Each arm of a six-rotor drone folds about one pin. The yearly need is 1,200.

- The pin crosses a hinge block with two cheeks, each 6 mm thick and 33 mm apart over their outer faces, bored 6 mm.
- Between them the arm turns on two dry, PTFE-lined bushes of 6 mm bore. They bear from 2.4 to 10.4 mm either side of the hinge's middle.
- Full thrust loads each bush with 2.1 kN.
- The pin must stay put in flight without squeezing the cheeks together, or the arm would bind.
- A user replaces an arm in the field with hex keys, working from the hinge's two sides.
- Rain and dust reach it, and nobody greases it.

Taken as a simple beam, the pin bends under 2.1 kN x 7.1 mm, from the middle of a bush to the middle of its cheek. On a 6 mm pin with a 2.5 mm hole through it that is about 730 MPa. Soft stainless would bend, so it is 420, turned, then quenched and tempered.

The shank is ground to 5.98 mm, which gives the lined bushes a smooth running face and a close fit.

An 8 mm head, 1.5 mm thick, stops it on one side. The other end is tapped M3 for a screw and a wide washer. The shank is 33.1 mm long, so the washer seats on the pin and leaves the cheeks 0.1 mm free.

A hex socket in the head takes a 2.5 mm key, which holds the pin while the screw is turned. The through hole is both the tap drill and the pilot for broaching.

CAD program (build123d, mm):

```python
"""Pivot pin."""

from build123d import *

M3 = 3
TAP_DRILL, THREAD_DEPTH, SHORT_THREAD, UNDER_TAP = 2.5, 7.5, 6, 1  # M3 threads; in this pin the tap drill runs right through
LEAD_IN, KNOB_ROUND = 0.4, 1
BASE_W = 33
PIVOT_D, PIVOT_PLAY, PIVOT_HEAD_D, PIVOT_HEAD_T = 6, 0.02, 8, 1.5  # ground to f7; at 2 g each bush carries 2.1 kN
PIVOT_LENGTH = BASE_W + 0.1  # the washer seats on the pin's end and leaves the cheeks free
PIVOT_SOCKET, PIVOT_SOCKET_DEPTH = 2.55, 2.5  # a 2.5 hex key holds the pin while its screw is turned
ON_FLOOR = (Align.CENTER, Align.CENTER, Align.MIN)
HANGING = (Align.CENTER, Align.CENTER, Align.MAX)


def tapped_hole(depth=THREAD_DEPTH):
    """An M3 thread below each of the present locations, with the tap drill's run-out."""
    CounterBoreHole(TAP_DRILL / 2, M3 / 2, depth, depth + UNDER_TAP)


with BuildPart() as pin:
    Cylinder((PIVOT_D - PIVOT_PLAY) / 2, PIVOT_LENGTH, align=ON_FLOOR)
    chamfer(pin.edges().sort_by(Axis.Z)[-1], LEAD_IN)
    Cylinder(PIVOT_HEAD_D / 2, PIVOT_HEAD_T, align=HANGING)
    fillet(pin.edges().sort_by(Axis.Z)[0], KNOB_ROUND)
    Hole(TAP_DRILL / 2)
    with Locations((0, 0, PIVOT_LENGTH)):
        tapped_hole(SHORT_THREAD)
    with BuildSketch(Plane.XY.offset(-PIVOT_HEAD_T)):
        RegularPolygon(PIVOT_SOCKET / 2, 6, major_radius=False)
    extrude(amount=PIVOT_SOCKET_DEPTH, mode=Mode.SUBTRACT)

result = pin.part
```
